An electric actuator tilts the head of a lifting machine by pushing on a pair of parallel levers, of which this is one. Both are fixed to a steel hub, 45 mm in diameter and 76 mm long, that also carries a chain sprocket at its middle. Measured from the hub's mid-plane, the lever's inner face lies at 26 mm and the fixed side cheek at 40 mm. The actuator's 12 mm pin passes through both levers 225 mm from the hub's axis. The actuator pushes with 12 kN, and cuts off at 14.4 kN, nearly square to the lever at worst; the pair shares this equally. Site dust and damp are normal. Make 300 a year.

At the cut-off one lever takes 7.2 kN, and bending peaks beside the hub. With a blade 58 mm wide and 10 mm thick, the stress at the edge of the weld, 195 mm from the pin, is 7,200 x 195 / (10 x 58² / 6) = 250 MPa. S355 yields at 355 MPa, so the section is sufficient without a rib.

The plate ends 36 mm from the mid-plane, 4 mm inside the cheek and 2 mm short of the hub's end. Round the hub the outline swells to 70 mm. The 45.3 mm hole is bevelled 7 mm deep from outside, so a groove weld can close flush and needs no access from the sprocket's side.

The far hole is laser-cut at 11.5 mm and reamed to 12.3 mm after welding to line up with the other lever; pin pressure there is 60 MPa. Cut at full size, it would leave the reamer nothing to cut; at 11.5 mm, a hole up to 0.4 mm out of line still cleans up. As 0.8 mm is too much for a reamer alone, a 12 mm core drill goes through both levers first, and the reamer takes the last 0.3 mm. Both tools also pass the spacer boss that is welded to each lever's inner face round this hole; its designer is asked for the same 11.5 mm bore. Laser cutting gives the whole outline in one pass, and zinc plating protects the welded set.

The part in CadQuery (millimetres):

```python
"""Tilt lever, about the hub's axis. Its inner face, 26 mm from the hub's mid-plane, lies on z = 0; +z points outward, to the cheek."""

import cadquery as cq

SLIP = 0.3  # play of a boss or tube in the hole that it is welded into
EYE_CUT = 11.5  # reamed to 12.3 after welding, in line with the other lever
LEVER_L = 225
LEVER_W = 58
LEVER_T = 10
HUB_D = 45
LEVER_EYE = 70
HUB_BEVEL = 7  # the lever is bevelled outside, for a groove weld all round the hub that ends flush with it

lever = (
    cq.Workplane("XY")
    .circle(LEVER_EYE / 2)
    .extrude(LEVER_T)
    .center(LEVER_L / 2, 0)
    .slot2D(LEVER_L + LEVER_W, LEVER_W)
    .extrude(LEVER_T)
    .faces(">Z")
    .workplane(origin=(0, 0, 0))
    .cskHole(HUB_D + SLIP, HUB_D + SLIP + 2 * HUB_BEVEL, 90)
    .pushPoints([(LEVER_L, 0)])
    .hole(EYE_CUT)
)

result = lever
```
